- Passes spring force to a friction lining in a slip clutch and turns with the shaft.
- Datum: the lining's outer face, with distances away from it.
- Lining: 35 by 22 mm, dry, friction 0.35; it needs flat ground steel.
- Shaft: 9.96 mm with two flats 7 mm apart, which run past the washer on both sides.
- Disc springs: 28 mm outside; the first one's outer rim bears on the washer, at most 3 mm from the datum.
- Room: a drum pocket 36 mm across.
- Load: 500 N axially, 2.5 N m.
- As the lining wears, the washer must follow by some tenths of a millimetre.
- 800 pieces yearly.

This is a flat ring with a keyed hole, so it is laser-cut from stainless 304 sheet and ground on both faces. No turning is needed.

At 35 mm it covers the lining and clears the pocket by 0.5 mm all round. The spring's rim pushes at 14 mm radius and the lining answers at a mean of 14.25 mm. The force therefore goes almost straight through, and 2.5 mm of thickness sees little bending.

The hole is a 10.16 mm circle cut by two flats 7.2 mm apart. That leaves 0.2 mm of play on the shaft, enough to slide as the lining wears. The flats take 2.5 N m as about 350 N on each side. A round hole would let the washer turn on the shaft, and this half of the clutch torque would be lost.

The part in FreeCAD (millimetres):

```python
"""Pressure washer."""

import math

import FreeCAD as App
import Part
from FreeCAD import Vector

JOURNAL_D = 9.96
FLAT = 3.5
DISC_D = 35
WASHER_T, WASHER_PLAY = 2.5, 0.2

washer = Part.makeCylinder(DISC_D / 2, WASHER_T)

# Round hole with two flats
r = (JOURNAL_D + WASHER_PLAY) / 2
y = FLAT + WASHER_PLAY / 2
x = math.sqrt(r**2 - y**2)
profile = Part.Wire([
    Part.Arc(Vector(x, -y, 0), Vector(r, 0, 0), Vector(x, y, 0)).toShape(),
    Part.LineSegment(Vector(x, y, 0), Vector(-x, y, 0)).toShape(),
    Part.Arc(Vector(-x, y, 0), Vector(-r, 0, 0), Vector(-x, -y, 0)).toShape(),
    Part.LineSegment(Vector(-x, -y, 0), Vector(x, -y, 0)).toShape(),
])
hole = Part.Face(profile).extrude(Vector(0, 0, WASHER_T))

result = washer.cut(hole)
Part.show(result)
```
